- Steers the knee of a walking toy's leg: it joins the knee to a fixed post, 14.5 mm away, and rocks to and fro once a crank turn, 34 times a minute.
- Datum: the post's axis, z = 0 at the link's inner side, z pointing inward to the body.
- Post: a 3 mm pivot. Its shoulder is at z = 0.2 and a cap's face at z = -2.2. The link needs 0.4 mm of end play between them.
- Knee: the leg's hub is 8 mm across with a 3.25 mm eye, from z = 0.2 to 4.2. Behind it goes a cap with a push-fit socket for a 3 mm round pin, 2.5 mm deep, with its face at z = 4.4.
- A child holding the foot puts up to about 8 N through the link.
- The same piece should serve left, right, front and rear.
- 200,000 a year.

The link needs an eye at one end and a pin at the other, and moulding both in one piece saves a loose pin. ABS is stiff enough and takes the cap's push fit.

The pin is 3 mm across and 6.9 mm long: through the hub, its play and the full depth of the cap. With 8 N at the middle of the hub, 2.2 mm from the link, it bends at 17.6 / 2.65 = 6.6 MPa.

The arm is 2 mm thick, which fills the space on the post less the play, and 7.4 mm wide. A disc of 8.8 mm at the knee covers the leg's hub. The eye is 3.25 mm, with a lead-in on the side that meets the post. A shallow recess on the outer face leaves a 1 mm rim.

The link is symmetrical about its length, so one shape fits all four corners. The mould parts at the inner face, with the pin in the core.

CAD program (CadQuery, mm):

```python
"""Hippo link. Its eye is on the origin and its knee pin on +X, pointing inward along +Z."""

import math
import cadquery as cq

DRAFT = 1
LEAD_IN = 0.3
GAP = 0.2  # end play, and room between pieces that stand still
PEG_D = 3  # every peg, and the pivots of the hippo's links
EYE_PLAY = 0.25
EYE_D = PEG_D + EYE_PLAY
LIMB_HUB_L = 4
CAP_DEPTH = 2.5  # in both kinds of cap, so that either leaves a joint its end play
LINK_L, LINK_T, LINK_W, LINK_KNEE_D, LINK_RIM, LINK_RECESS = 14.5, 2, 7.4, 8.8, 1, 0.5

knee = cq.Solid.makeCone(
    LINK_KNEE_D / 2,
    LINK_KNEE_D / 2 - LINK_T * math.tan(math.radians(DRAFT)),
    LINK_T,
    pnt=cq.Vector(LINK_L, 0, 0),
    dir=cq.Vector(0, 0, -1),
)

floor = cq.Workplane("XY", origin=(0, 0, -LINK_T))
recess = (
    floor.center(LINK_L / 2, 0)
    .rect(LINK_L, LINK_W - 2 * LINK_RIM)
    .extrude(LINK_RECESS)
    .cut(
        cq.Workplane("XY", origin=(0, 0, -LINK_T))
        .circle(LINK_W / 2 - LINK_RIM / 2)
        .extrude(LINK_RECESS)
    )
    .cut(
        cq.Workplane("XY", origin=(LINK_L, 0, -LINK_T))
        .circle(LINK_KNEE_D / 2 - LINK_RIM / 2)
        .extrude(LINK_RECESS)
    )
)

peg = (
    cq.Workplane("XY", origin=(LINK_L, 0, 0))
    .circle(PEG_D / 2)
    .extrude(LIMB_HUB_L + 2 * GAP + CAP_DEPTH)
    .faces(">Z")
    .edges()
    .chamfer(LEAD_IN)
)

link = (
    cq.Workplane("XY")
    .center(LINK_L / 2, 0)
    .slot2D(LINK_L + LINK_W, LINK_W)
    .extrude(-LINK_T)
    .union(cq.Workplane(obj=knee))
    .cut(recess)
    .faces(">Z")
    .workplane(origin=(0, 0, 0))
    .cskHole(EYE_D, EYE_D + 2 * LEAD_IN, 90)
    .union(peg)
)

result = link
```
